Below a panel, a grooving blade throws chips sideways and a cutter throws them all round. We want a collector in front of them, into which suction draws the chips and which leads them down to an outlet. It travels with the removable front cover and comes off with it. We make 100 machines a year.

Sizes run from the cover's inner face and the machine's middle; heights are above the floor.

- The cover is flat 2 mm steel sheet and can form the collector's front.
- Tool motors pass 151 mm behind it.
- The blade reaches 267 mm to the right of the middle, and the cutter works 130 mm to the left.
- A separate flat floor with the outlet closes the bottom at 600 mm.
- The panel support covers the top, with its underside at 935 mm. A rib under it hangs down to 890 mm.
- Brackets stand 450 mm to each side.
- Nearer in, two arms of the drill head move up and down: one 305 mm to the left, from 130 mm behind the cover, and one 337 mm to the right, from 102 mm behind it.

Chips arrive from behind, above 840 mm. The loads are only suction and chips.

The cover already gives a front wall and the floor is a separate piece, so three walls remain. I fold them as one U from 2 mm DC01 sheet and weld its open side to the cover. Two bends replace two corner welds, and the whole collector draws off with the cover.

The U is 590 mm wide. Its inner faces lie 293 mm from the middle, so they pass the end of the blade by 26 mm. Outside, 10 mm remain to the drill head's left arm. It is 145 mm deep, which leaves 6 mm to the tool motors. The walls run from the floor at 600 mm up to 885 mm, 5 mm below the rib.

The rear wall stops at 840 mm over its whole width. Above that edge lies the mouth, open toward the tools and up to the panel support, which covers the top 50 mm above the side walls. Below it the wall is unbroken, so that the suction draws at the mouth and chips that have come in stay in. The blade throws its chips across the mouth and not into it. Suction alone must turn them, and a trial groove has to show how many it catches before we make the series.

The model, in CadQuery:

```python
"""Chip box."""

import cadquery as cq


def mid(span):
    return (span[0] + span[1]) / 2


def size(span):
    return abs(span[1] - span[0])


def both(value):
    return -value, value


SKIN = 2
DUST_X = both(295)
CHIP_Y = (-310, -165)
CHIP_Z = (600, 885)
CHIP_MOUTH_Z = 840


def block(xs, ys, zs):
    return cq.Workplane("XY").box(size(xs), size(ys), size(zs)).translate((mid(xs), mid(ys), mid(zs)))


def make_chip_box():
    """The collector. Its mouth lies under the panel support and looks at the tools.
    x = 0 is the machine's middle and z = 0 the floor; y runs to the rear, and the cover's inner face lies at y = -310."""
    (x0, x1), (front, rear) = DUST_X, CHIP_Y
    radius = 2
    outer = block(DUST_X, CHIP_Y, CHIP_Z).edges("|Z and >Y").fillet(radius + SKIN)
    inner = block((x0 + SKIN, x1 - SKIN), (front, rear - SKIN), CHIP_Z).edges("|Z and >Y").fillet(radius)
    mouth = block(DUST_X, (rear - 6, rear), (CHIP_MOUTH_Z, CHIP_Z[1]))
    return outer.cut(inner).cut(mouth)


result = make_chip_box()
```
